Four spacers hold the two 3.04 mm side frames of a spring mechanism 66 mm apart, and M6 screws or studs reach about 9 mm into each end. On three of them a stud at the right carries a motor, which at stall bends the spacer's end with about 6 Nm. On the fourth, two hooked springs pull sideways with 32 N and 6 N. Measured from the left frame's inner face, their loops must stay at 41 mm and 18 mm, and the wires are 1 mm and 0.8 mm thick. The mechanism runs indoors; 12,000 spacers are needed a year.

One design serves all four places, so fitters cannot mix up two nearly equal rods. Three of them simply carry grooves that they do not use. The fourth has a right way round: the groove 18 mm from its end goes to the left frame. Turned end for end, the rod would hold both loops 7 mm too far right, so the assembly drawing must show this.

- Bright bar of 10 mm needs turning only at the grooves and the ends, which are faced to set the 66 mm between the frames.
- Each end is drilled 13 mm deep and tapped M6 for at least 10 mm. That takes 9 mm of screw and stops 3.5 mm short of the nearer groove, or 2 mm at the drill's point, so the groove is cut in solid bar.
- The grooves are 3 mm wide and 7.6 mm in diameter at the bottom. They keep the spring loops from wandering.
- The three spacers at the motor may go in either way round. At worst the first groove begins 16.5 mm from the motor's end, where the moment has fallen to about 4.5 Nm. On 43 mm³ that is about 105 MPa, modest for this steel.

Free-cutting steel suits the turning and tapping, and zinc plating protects it.

CAD program (build123d, mm):

```python
"""Frame spacer, built along z from its middle: the left frame's inner face is at z = -33, the right frame's at z = 33."""

import math
from functools import partial
from build123d import *

FRAME_IN = 33
PROP_SPRING_X = -15
LATCH_SPRING_X = 8
O = (0, 0)


def outline(*corners):
    """A polygon; a third number rounds that corner."""
    points = [c[:2] for c in corners]
    if sum(a[0] * b[1] - b[0] * a[1] for a, b in zip(points, points[1:] + points[:1])) < 0:
        points.reverse()
    with BuildSketch() as s:
        Polygon(*points, align=None)
        for radius in sorted({c[2] for c in corners if len(c) > 2 and c[2]}):
            wanted = [c[:2] for c in corners if c[2:] == (radius,)]
            fillet([v for v in s.vertices() if any(math.dist((v.X, v.Y), p) < 1e-5 for p in wanted)], radius)
    return s.sketch


def disc(centre, d):
    with BuildSketch() as s:
        with Locations(centre):
            Circle(d / 2)
    return s.sketch


PLANES = {"x": (Plane.YZ, 1), "y": (Plane.XZ, -1), "z": (Plane.XY, 1)}


def pad(axis, start, end, *sketches, taper=0, mode=Mode.ADD):
    """Extrudes sketches along an axis from start to end; with taper they narrow on the way."""
    plane, sign = PLANES[axis]
    base, length = plane.offset(sign * start), sign * (end - start)
    solids = []
    for face in (f for s in sketches for f in s.faces()):
        solid = Solid.extrude(base * face, base.z_dir * length)
        if taper:
            walls = [f for f in solid.faces() if abs(f.normal_at().dot(base.z_dir)) < 0.5]
            solid = solid.draft(walls, base, math.copysign(1, length) * taper)
        solids.append(solid)
    add(solids, mode=mode)


cut = partial(pad, mode=Mode.SUBTRACT)


def holes(axis, start, end, d, centres, taper=0):
    cut(axis, start, end, *[disc(c, d) for c in centres], taper=taper)


def turn(start, *steps, bore=0, edge=0.3, axis="z"):
    """Revolves a stepped round: each step is a diameter and where it ends. Both ends are chamfered."""
    points, at = [], start
    for d, end in steps:
        points += [(d / 2, at), (d / 2, end)]
        at = end
    if edge:
        first, last = points[0][0], points[-1][0]
        points = [(first - edge, start), (first, start + edge), *points[1:-1], (last, at - edge), (last - edge, at)]
    plane, about = {"x": (Plane.YX, Axis.X), "y": (Plane.XY, Axis.Y), "z": (Plane.XZ, Axis.Z)}[axis]
    revolve((plane * outline((bore / 2, start), *points, (bore / 2, at))).face(), about)


def necked(d, places, width):
    """The steps of a turned piece as far as its last neck. Each neck keeps the loop of a spring."""
    return [step for at in places for step in ((d, at - width / 2), (d - 0.8 * width, at + width / 2))]


d = 10
length = 2 * FRAME_IN
thread = 6
necks = (PROP_SPRING_X, LATCH_SPRING_X)

with BuildPart() as p:
    turn(-length / 2, *necked(d, necks, 3), (d, length / 2))
    for s in (-1, 1):
        holes("z", s * length / 2, s * (length / 2 - 13), thread, [O])

result = p.part
```
